The paper cup in our vending machine stands on this part while it is caught, moved, filled and handed out. The datum is the centre of the cup's base, y to the back.

The lift block behind it is 60 wide, from y 93 to 130, and its underside is level with the cup's base. It has M4 threads from below at x ±22, y 110. Between them, at (0, 110), an 8 mm lead screw passes down, and its nut's flange hangs 3.5 mm below the block, 22 mm across. The part must go on from the front with the screw in place.

Cups, 62 mm at the base and 58 high, drop from a chute 91 mm across that ends 46 mm above. A full cup weighs 80 g, but a customer's hand may lean on the front edge with 50 N. Ice cream drips on it. 200 a year.

The hand, not the cup, sizes this part. I use a flat plate of 3 mm stainless 304, screwed up against the lift block so that its top is level with the cup's base. The worst section is at the two screws, where notch and holes leave 27 mm of the 60 mm width. With 50 N on the front edge, 155.5 mm ahead of them, it sees 7.8 N m / 40.5 mm³ = 192 MPa, just under the steel's yield of about 210.

The plate's round end is 91 mm across, like the chute, so a cup that comes down off centre still lands on it. There is a 20 mm hole in its middle.

At the back a 24 mm notch, open to the rear, passes the lead screw and clears the nut's flange by 1 mm a side; the plate slides on from the front. Laser-cutting gives the whole outline. Tumbling then takes the edges off where fingers reach, and passivating keeps it from staining under drips.

The model, in FreeCAD:

```python
"""Pedestal."""

import math

import FreeCAD as App
import Part
from FreeCAD import Vector

Z = Vector(0, 0, 1)
CLEAR = {2.9: 3.2, 3: 3.4, 4: 4.5, 4.2: 4.6, 5: 5.5, 6: 6.6, 8: 9}


def pm(half, middle=0):
    return (middle - half, middle + half)


PLATE = 3
BLOCK_HALF = 30
SCREW_Y = 110
PEDESTAL_SCREWS = [Vector(x, SCREW_Y, -PLATE) for x in pm(22)]  # the heads look along -Z
CHUTE_D = 91


def holes(shape, places, d, depth=20):
    """Holes down from screw seats."""
    return shape.cut([Part.makeCylinder(d / 2, depth, place, Z) for place in places])


ARM_BACK = SCREW_Y + 10
CORNER_R = 4
SLOT_R = 12


def point(x, y):
    """A point on the plate's underside."""
    return Vector(x, y, -PLATE)


def line(a, b):
    return Part.LineSegment(point(*a), point(*b)).toShape()


def arc(a, middle, b):
    return Part.Arc(point(*a), point(*middle), point(*b)).toShape()


# where the arm's sides meet the round
neck_y = math.sqrt((CHUTE_D / 2) ** 2 - BLOCK_HALF**2)
corner_x = BLOCK_HALF - CORNER_R
corner_y = ARM_BACK - CORNER_R
diagonal = CORNER_R * math.sqrt(0.5)

outline = Part.Wire([
    line((BLOCK_HALF, neck_y), (BLOCK_HALF, corner_y)),
    arc((BLOCK_HALF, corner_y), (corner_x + diagonal, corner_y + diagonal), (corner_x, ARM_BACK)),
    line((corner_x, ARM_BACK), (SLOT_R, ARM_BACK)),
    # slot, open to the back
    line((SLOT_R, ARM_BACK), (SLOT_R, SCREW_Y)),
    arc((SLOT_R, SCREW_Y), (0, SCREW_Y - SLOT_R), (-SLOT_R, SCREW_Y)),
    line((-SLOT_R, SCREW_Y), (-SLOT_R, ARM_BACK)),
    line((-SLOT_R, ARM_BACK), (-corner_x, ARM_BACK)),
    arc((-corner_x, ARM_BACK), (-corner_x - diagonal, corner_y + diagonal), (-BLOCK_HALF, corner_y)),
    line((-BLOCK_HALF, corner_y), (-BLOCK_HALF, neck_y)),
    arc((-BLOCK_HALF, neck_y), (0, -CHUTE_D / 2), (BLOCK_HALF, neck_y)),
])

pedestal = Part.Face(outline).extrude(Z * PLATE)
pedestal = pedestal.cut(Part.makeCylinder(10, PLATE, point(0, 0)))
pedestal = holes(pedestal, PEDESTAL_SCREWS, CLEAR[4])

result = pedestal
Part.show(result)
```
